A vibratory finishing bowl empties through a smooth steel bore of 76.2 mm, sloping 46° down, which this part must shut against a 160 mm head of wet abrasive media for batches of 4 hours. It is carried on an M8 bolt between two steel discs, 72 mm wide on the bowl's side and 79.6 mm outside, where the larger one stops on the bore's end; the bore runs 33 mm inward from that stop, and a wing nut draws the discs together. With the nut slack the user pushes the part in and pulls it out by hand, yet it mustn't slide out by itself, and 500 are needed a year.

Sealing and sliding ask for two different diameters, so the plug changes its own. Slack, the body is 75.5 mm wide and has 0.35 mm of room all round. When the wing nut squeezes it, it swells and seals. Rubber keeps its volume, so gaining 0.7 mm of width takes only about 2% of its length.

Something must hold the slack plug on the slope. A lip 2 mm thick flares to 76.8 mm, 0.3 mm a side over the bore. Behind it a groove at least 2.5 mm wide lets it bend inward, so it drags lightly and a hand can still pull the plug. The lip flares away from the leading end, which has a 2 mm chamfer, so both enter easily.

At 29 mm long, plug and inner disc fit within the bore. The 7.9 mm hole grips the bolt, so liquid can't creep along it.

Polyurethane resists abrasion better than most rubbers. It is cured in a closed mould that parts at the lip's tip.

The model, in CadQuery:

```python
"""Chute plug; z = 0 is its leading end, on the bowl's side, and z runs outward. Slack, only its thin lip drags in the throat, with some 10 N; the wing nut swells its body against the bore."""

import cadquery as cq

PLUG_D = 75.5
PLUG_BORE = 7.9
PLUG_L = 29
PLUG_CHAMFER = 2
PLUG_LIP_D, PLUG_LIP_T, PLUG_LIP_L, PLUG_LIP_BACK, PLUG_GROOVE_W = 76.8, 2, 6, 7, 2.5
PLUG_GROOVE_R = 1

r, bore, lip, tip = PLUG_D / 2, PLUG_BORE / 2, PLUG_LIP_D / 2, PLUG_L - PLUG_LIP_BACK
root, core = tip - PLUG_LIP_L, r - PLUG_LIP_T - PLUG_GROOVE_W

body = (
    cq.Workplane("XZ")
    .polyline([(bore, 0), (r - PLUG_CHAMFER, 0), (r, PLUG_CHAMFER), (r, root), (lip, tip), (lip - PLUG_LIP_T, tip),
               (r - PLUG_LIP_T, root), (core, root), (core, PLUG_L), (bore, PLUG_L)])
    .close()
    .revolve(360, (0, 0, 0), (0, 1, 0))
)

# both corners of the groove's floor
result = (
    body.edges("%CIRCLE")
    .filter(lambda e: abs(e.Center().z - root) < 0.01 and e.radius() < r - PLUG_LIP_T / 2)
    .fillet(PLUG_GROOVE_R)
)
```
